The header is the fixed half of a five-pole connector on a circuit board: it holds five pins, guides the plug and gives its hooks a hold. Datum: header centre, board top z = 0.

Pins: 1 mm square, at x = −1.8, y = 0, ±5.08 and ±10.16. Each is pushed in from above. It has a collar 2.4 mm wide in x that lands at z = 3, and barbs 1.4 mm wide whose upper edge lies at z = 1.2.

Plug: its nose is 6.2 x 25.7 mm with the two corners on the +x side bevelled by 1.4 mm. It reaches down to z = 4.1, and the plug rests at z = 12. Two hooks at y = ±8.5, each 2.6 mm wide, come down on the +x side. Their barbs reach in to x = 4.5 with their tops at z = 8.5. They must click on, and let go under a firm pull of 10 to 50 N.

Neighbours repeat every 15.5 mm in x. The pins are soldered with the header in place. Live parts need V0 plastic. Make 45,000 a year.

An open-topped box with a ledge outside does all three jobs in one PA6 V0 moulding. It measures 7.8 x 27.3 mm, 12 mm high, with walls of about 0.7 mm, and is parted at the ledge so that the draft runs both ways. The +x wall is plain below the ledge: dimples between the poles, even 0.7 mm across and about 0.18 mm deep, would be undercuts that catch in the lower mould half, and would serve none of the three jobs.

The shroud leaves 0.2 mm in all around the nose and repeats its two bevels, so a reversed plug doesn't enter. A 0.3 mm chamfer leads it in.

The floor lies between z = 1.2 and 3, just the space between a pin's barbs and its collar. The pin holes are 0.94 mm square, a light press on the 1 mm pins. Below the floor, recesses leave room for the barbs.

The ledge stands out to x = 4.8. Its upper flank slopes so that the hooks ride over it, and its underside slopes too, so that a firm pull cams them off again. The pull-off force is to be tested.

CAD program (FreeCAD, mm):

```python
"""Header."""

import math

import FreeCAD as App
import Part
from FreeCAD import Vector

DRAFT = 0.5
PRESS = 0.06
LEAD_IN = 0.3
POLES, POLE_PITCH = 5, 5.08
POLE_YS = [(2 - k) * POLE_PITCH for k in range(POLES)]
HEADER_W, HEADER_L, HEADER_H, HEADER_FLOOR, LEDGE_X, LEDGE_Z = 7.8, 27.3, 12, 3, 4.8, 8.7
PIN = 1
PIN_X = -1.8
PIN_SEAT = 1.2
NOSE_W = 6.2
NOSE_L = 25.7
NOSE_KEY = 1.4
BODY_PLAY = 0.2


def section(width, depth, z, key=0):
    """Corners of a rectangle at height z; key bevels its two right corners."""
    x, y = width / 2, depth / 2
    if key:
        right = [(x - key, -y), (x, key - y), (x, y - key), (x - key, y)]
    else:
        right = [(x, -y), (x, y)]
    return [Vector(u, v, z) for u, v in [(-x, -y)] + right + [(-x, y)]]


def block(width, depth, z, rise, key=0):
    """A drafted block from height z, narrowing by the draft angle; key bevels its two right corners."""
    inset = abs(rise) * math.tan(math.radians(DRAFT))
    far_key = key - inset * (2 - math.sqrt(2)) if key else 0
    near = section(width, depth, z, key)
    far = section(width - 2 * inset, depth - 2 * inset, z + rise, far_key)
    loops = [near, far]
    for i in range(len(near)):
        loops.append([near[i - 1], near[i], far[i], far[i - 1]])
    faces = [Part.Face(Part.makePolygon(loop + loop[:1])) for loop in loops]
    return Part.makeSolid(Part.makeShell(faces))


side = HEADER_W / 2
lower, upper = [block(HEADER_W, HEADER_L, LEDGE_Z, rise) for rise in (-LEDGE_Z, HEADER_H - LEDGE_Z)]

ledge = [(side - 0.1, LEDGE_Z - 0.6), (LEDGE_X, LEDGE_Z), (LEDGE_X, LEDGE_Z + 1.4), (side + 0.4, HEADER_H), (side - 0.1, HEADER_H)]
ledge_half = HEADER_L / 2 - 0.05
ledge_points = [Vector(x, -ledge_half, z) for x, z in ledge + ledge[:1]]
ledge_bar = Part.Face(Part.makePolygon(ledge_points)).extrude(Vector(0, 2 * ledge_half, 0))

header = lower.fuse(upper).removeSplitter().fuse(ledge_bar).removeSplitter()
header = header.cut(block(NOSE_W + BODY_PLAY, NOSE_L + BODY_PLAY, HEADER_H, HEADER_FLOOR - HEADER_H, key=NOSE_KEY))

mouth = [
    e for e in header.Edges
    if e.BoundBox.ZMin > HEADER_H - 0.01
    and abs(e.CenterOfMass.x) < NOSE_W / 2 + BODY_PLAY
    and abs(e.CenterOfMass.y) < NOSE_L / 2 + BODY_PLAY
]
header = header.makeChamfer(LEAD_IN, mouth)

cuts = []
hole = PIN - PRESS
for y in POLE_YS:  # the floor lies between each pin's collar and barb
    cuts.append(Part.makeBox(NOSE_W, 2.6, PIN_SEAT, Vector(-NOSE_W / 2, y - 1.3, 0)))
    cuts.append(Part.makeBox(hole, hole, HEADER_FLOOR, Vector(PIN_X - hole / 2, y - hole / 2, 0)))
for tool in cuts:
    header = header.cut(tool)

result = header.removeSplitter()
Part.show(result)
```
